A robot's elbow is moved by a crank and a link. Design the pin that joins them; it is held in the crank only, with the link beside it.

Datum is the crank's face towards the link. Into the crank runs a 36 H7 bore, 47 mm long, ending in a counterbore 46 mm wide and 6 mm deep. On the other side the link's eye spans 2 to 48 mm. In it are two tapered roller bearings of 25 mm bore, whose inner rings with the sleeve between them fill 9 to 41 mm. A lip seal for a 32 mm shaft runs at 2 to 8 mm. A loose spacer fills 41 to 50 mm, and an M24 × 1.5 locknut, 8 mm thick, follows. It is tightened to 150 N m, about 30 kN.

The link pulls with up to 28 kN, to and fro, at 25 mm. That is the drive's peak with the linkage wide open; its rated torque gives about 11.5 kN there. 1,000 a year.

The pin is a cantilever, so bending decides it. At the shoulder behind the first bearing the lever is 25 - 9 = 16 mm. There 28 kN gives 448 N m on a 25 mm section, or about 290 MPa, and the nut's pull adds 61 MPa. At the crank's face the 32 mm section sees about 220 MPa. That calls for 42CrMo4. I turn it from bar supplied at about 30 HRC, with all seats and the thread in one chucking so that they run true.

Left sharp, the pin's two loaded inner corners would crack under bending to and fro. So the shoulder at 9 mm has a 0.5 mm radius, which the bearing's 0.6 mm chamfer clears, and the corner at the crank's face has one of 1 mm, which ends 1 mm short of the seal. At the shoulder the rated 11.5 kN then gives 290 × 11.5 / 28 = 119 MPa, or about 250 MPa with a notch factor of 2.1, against some 340 MPa that the turned steel bears endlessly. Peaks of 28 kN reach about 610 MPa, good for thousands of strokes but not for millions, so they must stay rare.

The thick end is 36.04 mm and is pressed into the crank along the full 47 mm. The press fit also holds the pin against the nut's torque, so it needs no socket. A 44 × 5 mm head sits in the counterbore and stops the pin at depth.

The 32 mm land ends at 9 mm: the seal runs on it and the first bearing butts against it. The bearing seat is 24.99 mm, so the inner rings slide under the nut's pull. A 22 mm relief separates seat and thread.

The part in CadQuery (millimetres):

```python
"""Crank pin. Overhung, so its thick end is pressed into the crank, up to its head.

Z = 0 is the middle of the link's eye, 25 mm from the crank's face; Z points into the crank.
"""

import cadquery as cq

LEAD = 0.5  # lead-in chamfer of seats and spigots
PIVOT_BORE = 25
PIN_LAND = 32
PIN_HEAD = 36
PIN_THREAD = 24
PIN_TAIL = 10
PIN_RELIEF = 22
SEAL_W = 6
EYE_HALF = 23
PIVOT_GAP = 3
CRANK_OUT = 72
CRANK_PIN_HEAD, PRESS = 44, 0.04
CRANK_BOSS = 1 - EYE_HALF - PIVOT_GAP

# Radii of the two inner corners that bending loads: the bearing's shoulder, within its chamfer of 0.6, and the crank's face
SHOULDER_ROOT, CRANK_ROOT = 0.5, 1

far = -CRANK_BOSS  # the nut's seat is at -far, the crank's face at far
shoulder = EYE_HALF - SEAL_W - 1
thread = PIN_THREAD / 2
relief = PIN_RELIEF / 2
bearing = (PIVOT_BORE - 0.01) / 2
land = PIN_LAND / 2
seat = (PIN_HEAD + PRESS) / 2
head = CRANK_PIN_HEAD / 2

result = (
    cq.Workplane("XZ")
    .moveTo(0, -far - PIN_TAIL)
    # thread and its relief
    .lineTo(thread - 1, -far - PIN_TAIL)
    .lineTo(thread, -far - PIN_TAIL + 1)
    .lineTo(thread, 1 - far)
    .lineTo(relief, 1 - far)
    .lineTo(relief, 4 - far)
    # bearing's seat
    .lineTo(bearing - LEAD, 4 - far)
    .lineTo(bearing, 4 - far + LEAD)
    .lineTo(bearing, shoulder - SHOULDER_ROOT)
    .tangentArcPoint((SHOULDER_ROOT, SHOULDER_ROOT))
    # seal's land
    .lineTo(land - LEAD, shoulder)
    .lineTo(land, shoulder + LEAD)
    .lineTo(land, far - CRANK_ROOT)
    .tangentArcPoint((CRANK_ROOT, CRANK_ROOT))
    # press seat in the crank
    .lineTo(seat - LEAD, far)
    .lineTo(seat, far + LEAD)
    .lineTo(seat, CRANK_OUT)
    # head
    .lineTo(head - LEAD, CRANK_OUT)
    .lineTo(head, CRANK_OUT + LEAD)
    .lineTo(head, CRANK_OUT + 5 - LEAD)
    .lineTo(head - LEAD, CRANK_OUT + 5)
    .lineTo(0, CRANK_OUT + 5)
    .close()
    .revolve(360, (0, 0, 0), (0, 1, 0))
)
```
